Please design the spring contact for the odd pins of an RJ45 port. It carries 1.5 A from a plug's blade to a circuit board, over 750 insertions.

Coordinates: y from the port's face, z from the nose's underside, in mm. The plug arrives from the front. Its blade's top is between z 9.20 and 9.46, and is to be touched near y 7 with at least 1 N. A moulded holder grips the contact at z 11.5, from y 14.6 to 16.2, and yields enough to take a fifth of the lift. Directly behind is the board, 1.6 thick, with a 0.8 plated hole; no solder. The free end is guided in a slot 0.56 wide, from y 1.75 to 4 and z 10.3 to 13.9.

Contacts of the same kind stand 2.04 apart. Between them, others run 2 lower and touch the blades 1.02 away. Yearly need: 8,000,000.

Force, stress and pitch pull against each other here. I use spring-temper phosphor bronze, 0.3 mm thick, stamped and bent in a progressive die, with gold at the crest.

Ahead of the holder the beam runs down at 25° to a crest whose underside is at z 8.37, so a blade lifts it 0.83 to 1.09 mm. I estimate 1.15 to 1.53 N. The strip is 0.45 mm wide at the blade, where neighbours are close, and widens to 1.5 mm at the root. Stress there is 1.53 x 7.5 / (1.5 x 0.3² / 6) = 510 MPa, under a proof stress of about 700.

Beyond the crest a ramp, also at 25°, leads the blade in, and its narrowed tip rides in the slot. A 0.8 mm hole in the root lets the holder's plastic lock it. The tail has an eye 0.9 mm wide with two 0.25 mm legs, which the board's hole squeezes for a joint without solder.

CAD program (OpenSCAD, mm):

```openscad
// Straight contact.

$fn = 96;

NOSE_H = 16;
LENGTH = 34;
MID_Y = LENGTH / 2;
PLAY = 0.1;
BOARD_T = 1.6;
BOARD_Y = MID_Y - BOARD_T / 2;
STRIP_T = 0.3;
CONTACT_W = 0.45;
ROOT_W = 1.5;
BEND_R = 1;

// of the straight and the stepped contact
LEVEL_Z = [11.5, 9.5];
CREST_Y = [7.1, 6.9];
CREST_Z = 8.4;

// the ramp leads the blade in, and its tip rides in the guide slot
BEAM_ANGLE = 25;
RAMP_ANGLE = 25;
TIP_Y = 2.2;
TIP_W = 0.3;
TIP_L = 0.4;

TAPER_Y = 9.1;
ROOT_Y = 14.6;
SHOULDER_Y = 15.9;
ANCHOR_D = 0.8;

// press-fit eye with two even legs, which the hole squeezes
TAIL_W = 0.7;
TAIL_OUT = 0.8;
EYE_W = 0.9;
EYE_LAND = 0.5;
EYE_LEG = 0.25;
EYE_L = 1.6;
EYE_R = 0.1;

TAIL_Y = BOARD_Y + BOARD_T + TAIL_OUT;
EYE_Y = MID_Y + PLAY;
ANCHOR_Y = (ROOT_Y + SHOULDER_Y) / 2;

// [y, width]
CONTACT_WIDTHS = [
    [TIP_Y, TIP_W],
    [TIP_Y + TIP_L, CONTACT_W],
    [TAPER_Y, CONTACT_W],
    [ROOT_Y, ROOT_W],
    [SHOULDER_Y, ROOT_W],
    [SHOULDER_Y, TAIL_W],
    [BOARD_Y, TAIL_W],
    [EYE_Y - EYE_LAND / 2, EYE_W],
    [EYE_Y + EYE_LAND / 2, EYE_W],
    [EYE_Y + EYE_L / 2, TAIL_W],
    [TAIL_Y, TIP_W]
];
EYE_WIDTHS = [
    for (e = [[-EYE_L, TAIL_W], [-EYE_LAND, EYE_W], [EYE_LAND, EYE_W], [EYE_L, TAIL_W]])
        [EYE_Y + e[0] / 2, e[1] - 2 * EYE_LEG]
];

stepped = false;

function unit(v) = v / norm(v);

// The corners [y, z] of a contact's middle line: tail, knee, crest and tip.
function spine(stepped) =
    let (
        level = LEVEL_Z[stepped ? 1 : 0],
        crest = CREST_Y[stepped ? 1 : 0]
    )
    [
        [TAIL_Y, level],
        [crest + (level - CREST_Z) / tan(BEAM_ANGLE), level],
        [crest, CREST_Z],
        [TIP_Y, CREST_Z + (crest - TIP_Y) * tan(RAMP_ANGLE)]
    ];

// The corners [y, z] of the line that runs beside the middle line, below it if offset > 0.
function strip_side(corners, offset) =
    let (
        last = len(corners) - 1,
        legs = [for (i = [0 : last - 1]) unit(corners[i + 1] - corners[i])],
        normals = [for (leg = legs) [-leg.y, leg.x]]
    )
    [
        for (i = [0 : last])
            let (a = normals[max(i - 1, 0)], b = normals[min(i, last - 1)])
            corners[i] + (a + b) * (offset / (1 + a * b))
    ];

// The corners [x, y] of an outline that has these widths along y.
function both_flanks(widths) = concat(
    [for (w = widths) [w[1] / 2, w[0]]],
    [for (i = [len(widths) - 1 : -1 : 0]) [-widths[i][1] / 2, widths[i][0]]]
);

// The arc of radius r that rounds corner b on the way from a to c.
function bend(a, b, c, r) =
    let (
        u = unit(a - b),
        v = unit(c - b),
        half = acos(u * v) / 2,
        inward = unit(u + v),
        centre = b + inward * r / sin(half),
        middle = atan2(-inward.y, -inward.x),
        turn = sign(cross(u, v)) * (180 - 2 * half),
        steps = ceil(abs(turn) * $fn / 360)
    )
    [
        for (i = [0 : steps])
            let (angle = middle + turn * (0.5 - i / steps))
            centre + r * [cos(angle), sin(angle)]
    ];

// A side of the strip with its knee and its crest rounded.
function bent_side(side, knee_r, crest_r) = concat(
    [side[0]],
    bend(side[0], side[1], side[2], knee_r),
    bend(side[1], side[2], side[3], crest_r),
    [side[3]]
);

module strip() {
    lower = bent_side(strip_side(spine(stepped), STRIP_T / 2), BEND_R, BEND_R + STRIP_T);
    upper = bent_side(strip_side(spine(stepped), -STRIP_T / 2), BEND_R + STRIP_T, BEND_R);
    rotate([90, 0, 90])
        linear_extrude(2 * ROOT_W, center = true)
            polygon(concat(lower, [for (i = [len(upper) - 1 : -1 : 0]) upper[i]]));
}

module eye() {
    offset(r = EYE_R)
        offset(delta = -EYE_R)
            polygon(both_flanks(EYE_WIDTHS));
}

module outline() {
    difference() {
        polygon(both_flanks(CONTACT_WIDTHS));
        // the holder's melt flows through, locks the root and pushes the eye into the board
        translate([0, ANCHOR_Y])
            circle(d = ANCHOR_D);
        eye();
    }
}

intersection() {
    strip();
    linear_extrude(NOSE_H)
        outline();
}
```
